A screw actuator lifts the camera mast of a pipe crawler. We need its lower end, which closes the motor space and hinges the actuator on the mast. Datum: the hinge pin; z points along the actuator.

- Hinge: 10 mm pin across x, between walls 35 mm apart. The actuator swings 11° in all.
- Housing: 34 mm square, its end face at z 17, with a 25 mm bore and four M3 threads at x, y ±13.3.
- The motor inside stays clear beyond z 19.5.
- Push: up to 1,200 N, from the housing to the pin.
- Water at 5 bar outside, dry inside, with grit at the hinge.
- The screws must be reachable from below before the actuator is hung.
- 60 a year.

The push runs straight from housing to pin, so I keep both in one milled block of 6061: a square flange with a rounded eye under it.

The eye is 32.8 mm wide. With a flanged polymer bush at each end it fills the 35 mm between the walls, less 0.1 mm play a side. The two 10 × 9 mm bushes bear 1,200 / 180 = 6.7 MPa and need no grease.

The flange is 6 mm thick. A 24.95 mm spigot, 2 mm high, centres it in the bore. Round that, a face groove takes a 28 × 1.5 mm O-ring. It lies inside the four screws, so their holes stay on the wet side. Water presses the joint shut.

The eye is only 19 mm deep in y. That leaves about 1 mm between it and the M3 heads, so a key reaches them straight from below.

The part in CadQuery (millimetres):

```python
"""Actuator base."""

import cadquery as cq

CLEARANCE = {2: 2.4, 2.5: 2.9, 3: 3.4, 4: 4.5, 5: 5.5, 6: 6.6, 8: 9}
LEAD_IN = 0.5
PLAY = 0.05
GROOVE_W = 2.15
GROOVE_H = 1.15
GROOVE_OFF = 2.25  # middle of a face groove from the opening that it surrounds
BUSH_D = 12
FLANGE_T = 1
END_PLAY = 0.1
GAP = FLANGE_T + END_PLAY
CHANNEL_X = 17.5
ACT_W = 34
ACT_BASE = 11
ACT_HOUSING = 17
ACT_SCREWS = [(x, y) for x in (-13.3, 13.3) for y in (-13.3, 13.3)]

motor_room = 12.5
eye = CHANNEL_X - GAP

actuator_square = (
    cq.Workplane("XY", origin=(0, 0, ACT_BASE))
    .rect(ACT_W, ACT_W)
    .extrude(ACT_HOUSING - ACT_BASE)
    .edges("|Z")
    .fillet(2)
    .faces(">Z")
    .workplane(origin=(0, 0, ACT_HOUSING))
    .pushPoints(ACT_SCREWS)
    .hole(CLEARANCE[3])
)

# A seat with a lead-in at both ends
bushing_eye = (
    cq.Workplane("YZ", origin=(-eye, 0, 0))
    .moveTo(-9.5, ACT_BASE)
    .lineTo(-9.5, 0)
    .threePointArc((0, -9.5), (9.5, 0))
    .lineTo(9.5, ACT_BASE)
    .close()
    .moveTo(0, 0)
    .circle(BUSH_D / 2)
    .extrude(2 * eye)
    .edges(cq.selectors.RadiusNthSelector(0))
    .chamfer(LEAD_IN)
)

spigot = cq.Workplane("XY", origin=(0, 0, ACT_HOUSING)).circle((25 - PLAY) / 2).extrude(2)

# A face groove for an O-ring
seal_groove = (
    cq.Workplane("XY", origin=(0, 0, ACT_HOUSING))
    .circle(motor_room + GROOVE_OFF + GROOVE_W / 2)
    .circle(motor_room + GROOVE_OFF - GROOVE_W / 2)
    .extrude(-GROOVE_H)
)

result = actuator_square.union(bushing_eye).union(spigot).cut(seal_groove)
```
